A lift motor sits at the end of a carbon tube ahead of a drone's wing. Motor, controller and tube need one streamlined cover. Datum: where the motor's axis crosses the tube's; aft is toward the wing.
- Tube: 26 mm outside, from 44 aft. A metal coupling sleeve of 31 mm begins at 286 aft.
- Motor: 66 mm in diameter, turning, from 12 to 31 above the tube's axis, on a metal mount whose seat is 5 above.
- Controller: 26 x 44 x 10 mm, between 17 and 7 below the axis. It sits on a removable cover of 33.5 x 71.5 mm with R5.75 corners, which belongs to the mount.
- Thrust goes from mount to tube, so this part carries only air loads and handling.
- Rotor wash, rain, dust.
- Demand is 120 a year.

With no thrust to carry, this is a skin, and the thinner the better. It swells round the motor and shrinks to a sleeve within 120 mm, which would take a split mould and a seam. Sintered PA12 gives it in one closed piece.

The pod is 80 mm wide and reaches from 21 below to 21 above the axis, with a 1.1 mm wall. It starts 82 mm ahead in a rounded nose and runs out into the sleeve by 118 mm aft. Its tip is solid for 7 mm, and from 68 aft its neck is solid down to the tube's bore, 5 mm thick at most. The sleeve is 28.2 mm outside and 26.3 inside, a wall of about 1 mm, and is bonded along the tube. It ends at 286, against the coupling.

On top, a 68.2 mm mouth leaves 1.1 mm round the turning motor. Below, an opening of 34.5 x 72.5 mm takes the cover with 0.5 mm all round, so the controller comes out without touching the bond.

The part in FreeCAD (millimetres):

```python
"""Front arm."""

import math
import FreeCAD as App
import Part
from FreeCAD import Vector

COVER_GAP = 0.5
FIT = 0.3
ROTOR_Y = 461
ARM_D, COUPLING_Y = 28.2, (-125, 228)
BOOM_D = 26
FERRULE_L = 50
MOUNT_T = 5
MOUNT_Z = (-35, 36, 44)  # tip, root of the tongue, tube's end
POD = (  # y, half width, belly, back, fullness of the section, keenness of the chine; it runs out into the sleeve
    (-82, 4, -3, 3, 2.0, 0), (-73, 13, -8, 8, 2.0, 0), (-55, 25, -14, 13, 2.2, 0), (-34, 34.5, -18.5, 19.5, 2.4, 0),
    (-15, 39, -21, 26, 2.55, 0), (3, 40, -22, 29, 2.6, 0), (20, 37.5, -22, 26, 2.55, 0), (35, 32, -21, 20.5, 2.5, 0),
    (58, 21, -18, 16.5, 2.2, 0), (84, 15.3, -15, 14.6, 2.0, 0), *((y, ARM_D / 2, -ARM_D / 2, ARM_D / 2, 2.0, 0) for y in (108, 118)))
POD_WALL, POD_MOUTH_D, POD_NECK_Y = 1.1, 68.2, 68
POD_COVER = (34, 72, 6)
Y = Vector(0, 1, 0)


def post(d, z0, z1, x=0, y=0):
    return Part.makeCylinder(d / 2, z1 - z0, Vector(x, y, z0))


def along(d, y0, y1, x=0, z=0):
    return Part.makeCylinder(d / 2, y1 - y0, Vector(x, y0, z), Y)


def blend(rows, at):
    """The row at a station, on curves that pass through the given rows and never overshoot them."""
    knots = [r[0] for r in rows]
    k = max([0] + [i for i in range(len(rows) - 1) if knots[i] <= at])
    rate = lambda i: [(b - a) / (knots[i + 1] - knots[i]) for a, b in zip(rows[i], rows[i + 1])]
    slope = lambda i: [2 * p * q / (p + q) if p * q > 0 else 0 for p, q in zip(rate(max(i - 1, 0)), rate(min(i, len(rows) - 2)))]
    h = knots[k + 1] - knots[k]
    t = (at - knots[k]) / h
    return [(1 + 2 * t) * (1 - t) ** 2 * a + t * (1 - t) ** 2 * h * p + t * t * (3 - 2 * t) * b + t * t * (t - 1) * h * q
            for a, b, p, q in zip(rows[k], rows[k + 1], slope(k), slope(k + 1))]


def steps(a, b, count):
    return [a + (b - a) * k / count for k in range(count + 1)]


def spline(points):
    curve = Part.BSplineCurve()
    curve.interpolate(Points=points, Parameters=[float(i) for i in range(len(points))])
    return curve.toShape()


def outward(surface, station, turn, step=0.001):
    """The normal of a surface that is given point by point, along its stations and round each section."""
    lengthwise = surface(station + step, turn) - surface(station - step, turn)
    return lengthwise.cross(surface(station, turn + step) - surface(station, turn - step)).normalize()


def under(surface, station, turn, depth, axis):
    """The point of a section, square to the axis, that lies so deep under the surface."""
    if not depth:
        return surface(station, turn)
    normal = outward(surface, station, turn)
    flat = normal - axis * normal.dot(axis)
    return surface(station, turn) - flat * (depth / flat.dot(flat))


def body_point(rows, chine, y, angle):
    """A point on a body's skin; angle runs from the left chine over the back."""
    _, half, belly, back, n, keen = blend(rows, y)
    c, s = math.cos(math.radians(angle)), math.sin(math.radians(angle))
    r = (abs(c) ** n + abs(s) ** n) ** (-1 / n)
    share = r * abs(s)
    return Vector(half * r * c * (1 - keen * share * (1 - share)), y, chine + share * ((back if s > 0 else belly) - chine))


def pod_section(y, depth=0):
    skin = lambda station, angle: body_point(POD, 0, station, angle)
    return Part.Wire([spline([under(skin, y, angle, depth, Y) for angle in steps(start, start + 180, 12)]) for start in (0, 180)])


def pod_body(wall=0):
    sections = [pod_section(y, wall) for y in steps(POD[0][0] + 6 * wall, POD_NECK_Y if wall else POD[-1][0], 24)]
    return Part.makeLoft(sections, True, False, False, 8)


def pod_cover_zone(grown):
    width, length, radius = POD_COVER
    width, length = width + 2 * grown, length + 2 * grown
    zone = Part.makeBox(width, length, 40, Vector(-width / 2, -length / 2, -40))
    return zone.makeFillet(radius + grown, [e for e in zone.Edges if e.BoundBox.ZLength > 1])


def arm(coupling_y):
    """The pod and the sleeve into which it flows: one shell, bonded over the boom's tube as far as the ferrule."""
    neck, end = POD[-1][0], ROTOR_Y - abs(coupling_y) - FERRULE_L
    pod = pod_body()
    sleeve = max(pod.Faces, key=lambda f: f.CenterOfMass.y).extrude(Y * (end - neck))
    shell = pod.fuse(sleeve).cut(pod_body(POD_WALL))
    for tool in (post(POD_MOUTH_D, MOUNT_T, 50), along(BOOM_D + FIT, MOUNT_Z[2], end + 1), pod_cover_zone(COVER_GAP / 2)):
        shell = shell.cut(tool)
    return shell


result = arm(COUPLING_Y[0])
Part.show(result)
```
